Our toy quadcopter's control board carries a gyro that dislikes gear whine and hard knocks. Four soft mounts should hold the board so that nothing rigid touches it.

The board is 0.8 mm thick and weighs 3.5 g. At each mount it has a 4 mm hole, open to the board's edge through a 3 mm slot. A 2.8 mm plastic post passes through. Below, the post has a shoulder 4.8 mm across; above, a screw with a 4.6 mm washer head stops on the post's end, 3.4 mm over the shoulder. The board should lie midway between them.

Landings reach ten times gravity, about 0.09 N per mount. The craft may sit in a cold garage or a hot car. 400,000 a year, fitted by hand.

I make it a grommet in silicone, which stays soft from garage frost to car heat. Its neck is 4 mm outside and 2.8 mm inside, so 0.6 mm of rubber separates the post from the board all round. That thin tube flattens easily to pass the 3 mm slot, then springs back in the hole.

A flange on each side is 1.5 mm thick and 5.6 mm across, which overlaps the board by 0.8 mm. Free height is 0.8 + 2 x 1.5 = 3.8 mm in a 3.4 mm space, so each flange is squeezed by 0.2 mm: enough to stop rattle, little enough to stay soft. The outer edges taper to 4.6 mm. Both ends are alike, so it can't be fitted upside down.

It is pressed in a closed mould, and one flange is stripped out through the neck, which silicone allows.

CAD program (FreeCAD, mm):

```python
"""Board pad. A grommet between board and post, so that nothing rigid joins them. It takes knocks and the gears' whine; the gyro's low-pass filter takes the rotors' slower shaking."""

import FreeCAD as App
import Part
from FreeCAD import Vector

POST_D = 2.8
BOARD_T = 0.8
BOARD_HOLE = 4
PAD_D = 5.6
PAD_END_D = 4.6
PAD_T = 1.5


def turned(*points):
    """The solid that the profile (radius, z) sweeps round z; its ends close on the axis."""
    outline = [(0, points[0][1]), *points, (0, points[-1][1]), (0, points[0][1])]
    face = Part.Face(Part.makePolygon([Vector(r, 0, z) for r, z in outline]))
    return face.revolve(Vector(0, 0, 0), Vector(0, 0, 1), 360)


half = [(BOARD_HOLE / 2, BOARD_T / 2), (PAD_D / 2, BOARD_T / 2), (PAD_D / 2, (BOARD_T + PAD_T) / 2), (PAD_END_D / 2, BOARD_T / 2 + PAD_T)]
pad = turned(*[(r, -z) for r, z in half[::-1]], *half)
pad = pad.cut(Part.makeCylinder(POST_D / 2, BOARD_T + 2 * PAD_T, Vector(0, 0, -BOARD_T / 2 - PAD_T)))

result = pad
Part.show(result)
```
